Two cables leave a motor's terminal box side by side. A slotted clamp drops over them from above; this part closes it from below, so that a 50 N tug does not reach the plugs.

Datum: the box's rear face, at the middle of the cable entry, seen from behind, with x to the right and y up.

- Cables: 12.2 mm across at x = -7 and 8.8 mm at x = 8.5, both at y = 0. Their plugs are already on.
- Entry chamber in the box: 32 by 17.5 mm, corners of 6 mm radius, open at the datum. A rubber seal fills it from 1.5 mm inward.
- The clamp is 3 mm thick behind the datum. Its opening is 27.6 mm wide and reaches up to y = -2.95. Its legs must hold this part in.
- Nothing may hang below y = -12.
- Flame-retardant; 6,000 a year.

The jaw has no screw of its own: chamber and clamp trap it. Its outer plate, 27.5 mm wide and 3 mm thick, fills the clamp's opening. In front of it a collar enters the chamber by 2 mm. The collar is 31.8 mm wide, so the clamp's legs lap it by up to 2 mm on each side and keep it from coming out.

The top is at y = -3, below the cables' axes, so the jaw slips under cables that are already in place. Two hollows carry them. At the datum face these are 0.6 mm narrower than the cables and bite the jackets; the chamber's wall backs the collar from below.

From that face the hollows widen both ways. The part can therefore be parted there and drawn from a simple two-part mould without slides. Glass-filled PA6 of class V0 is stiff enough to keep the bite.

CAD program (CadQuery, mm):

```python
"""Clamp jaw. Closes the clamp from below; the chamber's wall wedges its collar against the cables."""

from math import radians, tan
import cadquery as cq

ENTRY_FLOOR = 4.5
ENTRY_AXIS = 16
ENTRY_PLATE_T = 3
ENTRIES = [(7, 13), (-8.5, 10)]  # place and mouth for the power cable and the feedback cable
JAW_W, JAW_TOP = 27.5, -3  # the clamp's lower jaw; its top lies under the cables' axes
CABLE_D, CABLE_BITE = (12.2, 8.8), 0.6  # screened servo cables
CHAMBER_W = 32
CHAMBER_H = 17.5
CHAMBER_R = 6
COLLAR_L, COLLAR_PLAY = 2, 0.1


def lean(height, degrees):
    return height * tan(radians(degrees))


ENTRY_HOLES = [(-x, mouth, cable) for (x, mouth), cable in zip(ENTRIES, CABLE_D)]


def jaw_plate():
    """The plate's middle under the split, with its outer side drafted."""
    low = ENTRY_FLOOR - ENTRY_AXIS
    return (
        cq.Workplane("YZ")
        .polyline([
            (low, 0),
            (JAW_TOP, 0),
            (JAW_TOP, ENTRY_PLATE_T),
            (low + lean(ENTRY_PLATE_T, 3), ENTRY_PLATE_T),
        ])
        .close()
        .extrude(JAW_W / 2, both=True)
        .faces(">Z").edges("<Y").fillet(1)
    )


def jaw_collar():
    """The collar's whole width under the split, which the clamp's legs hold in."""
    profile = (
        cq.Sketch()
        .rect(CHAMBER_W - 2 * COLLAR_PLAY, CHAMBER_H - 2 * COLLAR_PLAY)
        .vertices()
        .fillet(CHAMBER_R - COLLAR_PLAY)
    )
    above = cq.Workplane("XY", origin=(0, JAW_TOP, 0)).box(
        2 * CHAMBER_W, CHAMBER_H, 4 * COLLAR_L, centered=(True, False, True)
    )
    return (
        cq.Workplane("XY")
        .placeSketch(profile)
        .extrude(-COLLAR_L, taper=2)
        .faces("<Z").edges().chamfer(0.4)
        .cut(above)
    )


def cable_way(x, mouth, cable):
    """Narrowest at the plate's inner face, where it bites the cable's jacket."""
    return (
        cq.Workplane("XZ", origin=(x, 0, 0))
        .polyline([
            (0, -COLLAR_L),
            (cable / 2, -COLLAR_L),
            ((cable - CABLE_BITE) / 2, 0),
            (mouth / 2, ENTRY_PLATE_T),
            (0, ENTRY_PLATE_T),
        ])
        .close()
        .revolve(360, (0, 0), (0, 1))
    )


jaw = jaw_plate().union(jaw_collar())
for x, mouth, cable in ENTRY_HOLES:
    jaw = jaw.cut(cable_way(x, mouth, cable))

result = jaw
```
